We need the roof of a cooling cabinet that stands outdoors on a tractor implement. It is 360 mm wide and follows the cabinet's profile: up the front from z = 895 at y = 930, over the top at z = 965 back to y = 140, down a slope to y = 0 at z = 765, and on to z = 700 (y from the rear, z from the underside, both to the outer face). At both ends it meets another sheet over a backing strip 40 mm wide, centred on the joint. Under the roof lie two bars with M8 threads at x = ±155 from the middle, y = 250 and 820. Eye bolts go in there to lift the 156 kg cabinet, and plugs in use. Twenty a year.

The roof must shed rain and come off as one piece. A single strap of 2 mm DC01, cut by laser and formed over an 18 mm radius tool at three bends, does both without a weld. Each end stops 0.5 mm short of its neighbour and laps 19.5 mm over the strip behind, so most of the water running down passes the joint on the outside. The lap alone isn't tight: the strip is spot-welded behind the lower sheet, whose top edge catches water from the gap and lets it creep in between the welds. So both joints, and the roof's long edges on the side frames, are bedded in polyurethane, which is cut to take the roof off and laid afresh when it goes back.

It doesn't carry the lift. The eye bolts pass through four 9 mm holes into the bars below and only clamp the sheet, so 2 mm needs no doubling. In use the M8 plugs in the same holes hold the roof down, which saves separate screws and leaves no other opening on top. The coat is light powder, masked round the screw holes on the underside, so that the roof is earthed by bare metal on the side frames below. The polyurethane is kept off these bare faces each time it is laid, since it would insulate them.

The model, in FreeCAD:

```python
"""Left tower hood."""

import math

import FreeCAD as App
import Part
from FreeCAD import Vector

X = Vector(1, 0, 0)
Z = Vector(0, 0, 1)
SIDES = (1, -1)
CLEAR = {3: 3.4, 4: 4.5, 5: 5.5, 6: 6.6, 8: 9, 10: 11, 12: 13.5}
SHEET = 2
STRAP_R = 18
EYE_THREAD = 8
SEAM_GAP = 0.5
TOWER_L = 930
TOWER_H = 965
TOWER_HALF = 180
TOWER_OUTLINE = [(60, 0), (830, 0), (TOWER_L, 230), (TOWER_L, TOWER_H), (140, TOWER_H), (0, 765), (0, 75)]
REAR_PANEL_TOP = 700
REAR_SCREW_X = 155
TOWER_SEAM_Z = 895
TOWER_LIFT_YS = (250, 820)


def bent_strip(points, t, radius):
    """Section of a folded sheet: the points lie on the outer face, the metal to their left."""
    outer_start = outer = points[0]
    inner_start = inner = outer + X.cross(points[1] - points[0]).normalize() * t
    outer_lines = []
    inner_lines = []
    for a, b, c in zip(points, points[1:], points[2:]):
        u = (b - a).normalize()
        v = (c - b).normalize()
        reach = (radius + t) * math.tan(u.getAngle(v) / 2)
        centre = b - u * reach + X.cross(u) * (radius + t)
        rays = [u.cross(X), (b - centre).normalize(), v.cross(X)]
        outer_arc = [centre + ray * (radius + t) for ray in rays]
        inner_arc = [centre + ray * radius for ray in rays]
        outer_lines += [Part.LineSegment(outer, outer_arc[0]), Part.Arc(*outer_arc)]
        inner_lines += [Part.LineSegment(inner, inner_arc[0]), Part.Arc(*inner_arc)]
        outer, inner = outer_arc[2], inner_arc[2]
    outer_end = points[-1]
    inner_end = outer_end + X.cross(points[-1] - points[-2]).normalize() * t
    outer_lines.append(Part.LineSegment(outer, outer_end))
    inner_lines.append(Part.LineSegment(inner, inner_end))
    lines = [
        *outer_lines,
        Part.LineSegment(outer_end, inner_end),
        *reversed(inner_lines),
        Part.LineSegment(inner_start, outer_start),
    ]
    return Part.Face(Part.Wire([line.toShape() for line in lines]))


def strap(points, half):
    section = bent_strip([Vector(-half, y, z) for y, z in points], SHEET, STRAP_R)
    return section.extrude(X * (2 * half))


hood = strap([(TOWER_L, TOWER_SEAM_Z + SEAM_GAP), *TOWER_OUTLINE[3:6], (0, REAR_PANEL_TOP + SEAM_GAP)], TOWER_HALF)
lift_holes = [
    Part.makeCylinder(CLEAR[EYE_THREAD] / 2, SHEET + 2, Vector(s * REAR_SCREW_X, y, TOWER_H - SHEET - 1), Z)
    for s in SIDES
    for y in TOWER_LIFT_YS
]
hood = hood.cut(lift_holes)

result = hood
Part.show(result)
```
